- Sits between a MIG torch's neck and the metal clamp that holds it, and keeps welding current out of the carriage and its bearings.
- Neck: 16 mm round, straight, warm in use.
- Clamp: bore 26, 22 long, split on one side by a 3 mm slit and closed by a hand knob.
- The clamp's grip must reach the neck, so that the torch neither turns nor slides. Torch and hose weigh up to 29 N: 9 for the torch and 20 for the hanging part of its hose.
- It must not slip out of the clamp toward the arc when the knob is loosened.
- Another torch with a 22 mm neck should fit the same clamp later, by changing this part alone.
- Two per carriage, 600 a year.

It has to insulate, stay hard when warm and pass on a clamping force. Most thermoplastics would creep under a tight clamp on a hot neck; phenolic laminate doesn't soften, and turns cleanly from rod.

The neck and clamp give a bore of 16 and an outside of 26, so the wall is 5. A later sleeve for a 22 neck would still have 2.

A closed tube would resist the clamp, so one 3 mm slit runs the full length, as wide as the clamp's own. The sleeve then closes on the neck with the knob's force.

The body is 22 long, like the clamp. At the end away from the arc a flange 30 across and 2 thick rests on the clamp's face, so a loosened sleeve can't slide down toward the nozzle. Small chamfers in the bore and at the lower end help it in.

The model, in FreeCAD:

```python
"""Sleeve. Keeps the welding current out of the carriage."""

import FreeCAD as App
import Part
from FreeCAD import Vector

LEAD_IN = 0.5
CLAMP_L = 22
CLAMP_SLIT = 3
SLEEVE_D, SLEEVE_FLANGE, NECK_D = 26, (30, 2), 16  # necks of 16; another sleeve takes 22
SLEEVE_OUTLINE = [(SLEEVE_D / 2 - LEAD_IN, -CLAMP_L), (SLEEVE_D / 2, LEAD_IN - CLAMP_L), (SLEEVE_D / 2, 0), (SLEEVE_FLANGE[0] / 2, 0),
                  (SLEEVE_FLANGE[0] / 2, SLEEVE_FLANGE[1])]


def about(size, middle=0):
    return (middle - size / 2, middle + size / 2)


def block(x, y, z):
    """A box between the given limits."""
    return Part.makeBox(x[1] - x[0], y[1] - y[0], z[1] - z[0], Vector(x[0], y[0], z[0]))


def turned(outline):
    points = [Vector(x, 0, z) for x, z in outline]
    half = Part.Face(Part.makePolygon(points + points[:1]))
    return half.revolve(Vector(0, 0, 0), Vector(0, 0, 1), 360)


def bored(outline, d, lead_in=LEAD_IN):
    """Closes a turned outline with a through bore that is chamfered at both ends."""
    low, high = outline[0][1], outline[-1][1]
    return [*outline, (d / 2 + lead_in, high), (d / 2, high - lead_in), (d / 2, low + lead_in), (d / 2 + lead_in, low)]


sleeve = turned(bored(SLEEVE_OUTLINE, NECK_D))
sleeve = sleeve.cut(block((0, SLEEVE_D), about(CLAMP_SLIT), (-CLAMP_L, SLEEVE_FLANGE[1])))

result = sleeve.removeSplitter()
Part.show(result)
```
